A servo drives an arm carriage by pressing a rubber tyre on the web of a curved I-section rail. We need the hub between servo shaft and tyre, 4 a year.

Datum: the servo's mounting face, depths downward, on the shaft's axis. The shaft is Ø6, 14 mm long, with a flat 2.5 mm from its centre. The tyre is a rubber tube, 16 mm bore, 24 mm outside and 14 mm wide, glued to the hub and centred at depth 17. The rail's flanges lie at depths 5 to 8 and 26 to 29, and come within 6.8 mm of the axis on one side. A PTFE-lined flanged bush, 5 mm bore and 5 mm long, supports the lower end; its flange face is at depth 32.

The tyre is pressed with 113 N, torque reaches 0.65 N m and speed 97 rpm. The hub must come off the shaft for service.

The rail's flanges shape this piece. The drum that carries the tyre is Ø16, more than fits past them, so it is only 14 mm long and stays between them with 2 mm at each end. Above and below, the hub necks down to Ø12, which passes the flanges with 0.8 mm to spare.

If the hub hung free, the 113 N would act 17 mm below the servo and put 1.9 N m on its bearings, so the lower end has a 4.96 mm journal in the bush. Its shoulder stands 0.5 mm above the bush's flange and doesn't rub.

The upper end starts 2 mm below the servo and takes 12 mm of its shaft in a reamed Ø6 bore. An M3 set screw on the shaft's flat carries the torque and lets the hub come off. It sits 6 mm below the mounting face, on the side away from the rail. C360 brass turns cleanly and takes the thread in a 3 mm wall. It is softer than a PTFE-lined bush wants, and the journal wears sooner than a steel one. But the bush has only some 60 N, under 3 MPa, at less than 0.03 m/s, so brass will do; look at the journal at each service.

CAD program (CadQuery, mm):

```python
"""Roller: the hub between servo shaft and tyre.

z runs up, and the servo's mounting face is z = 84, so a depth is 84 - z. The rail lies toward +x.
"""

import cadquery as cq

SHEET_T = 3
RUNNING = 0.04
BUSH_BORE = 5
BUSH_L = 4
BUSH_FLANGE_T = 1
JOURNAL_D = BUSH_BORE - RUNNING
LEAD_IN = 0.3
END_PLATE_L = 158
RAIL_H = 24
RAIL_Z = END_PLATE_L / 2 - RAIL_H / 2
PLATE_GAP = 4  # between the carriage's plate and the rail
UPPER_Z = RAIL_Z - RAIL_H / 2 - PLATE_GAP - SHEET_T / 2
TYRE_W = 14
DRUM_D = 16
NECK_D = 12
BRACKET_TOP = 84
SERVO_SHAFT_D = 6
SERVO_SHAFT_L = 14
SET_SCREW_Z = 78
DRILL_POINT = 0.3  # height of a 118 degree point, in diameters


def stepped(steps, start):
    """A shaft along z: (diameter, end) for each step, with a lead-in at both ends."""
    shaft, z = cq.Workplane("XY"), start
    for d, end in steps:
        shaft = shaft.union(cq.Workplane("XY", origin=(0, 0, z)).circle(d / 2).extrude(end - z))
        z = end
    return shaft.faces("<Z or >Z").edges().chamfer(LEAD_IN)


def blind_hole(d, depth):
    """A drilled hole with its lead-in and its point, down from z = 0."""
    return (
        cq.Workplane("XZ")
        .polyline([
            (0, 0),
            (d / 2 + LEAD_IN, 0),
            (d / 2, -LEAD_IN),
            (d / 2, -depth),
            (0, -depth - DRILL_POINT * d),
        ])
        .close()
        .revolve(360, (0, 0, 0), (0, 1, 0))
    )


BRACKET_Z = UPPER_Z + SHEET_T / 2
ROLLER_START = BRACKET_Z - BUSH_L + 0.5
ROLLER_STEPS = [
    (JOURNAL_D, BRACKET_Z + BUSH_FLANGE_T + 0.5),
    (NECK_D, RAIL_Z - TYRE_W / 2),
    (DRUM_D, RAIL_Z + TYRE_W / 2),
    (NECK_D, BRACKET_TOP - 2),
]
ROLLER_BORE_L = SERVO_SHAFT_L

set_screw = (
    cq.Workplane("YZ", origin=(-NECK_D / 2, 0, SET_SCREW_Z))
    .circle(3 / 2)
    .extrude(NECK_D / 2)
)

roller = (
    stepped(ROLLER_STEPS, ROLLER_START)
    .cut(blind_hole(SERVO_SHAFT_D, ROLLER_BORE_L).translate((0, 0, ROLLER_STEPS[-1][1])))
    .cut(set_screw)
)

result = roller
```
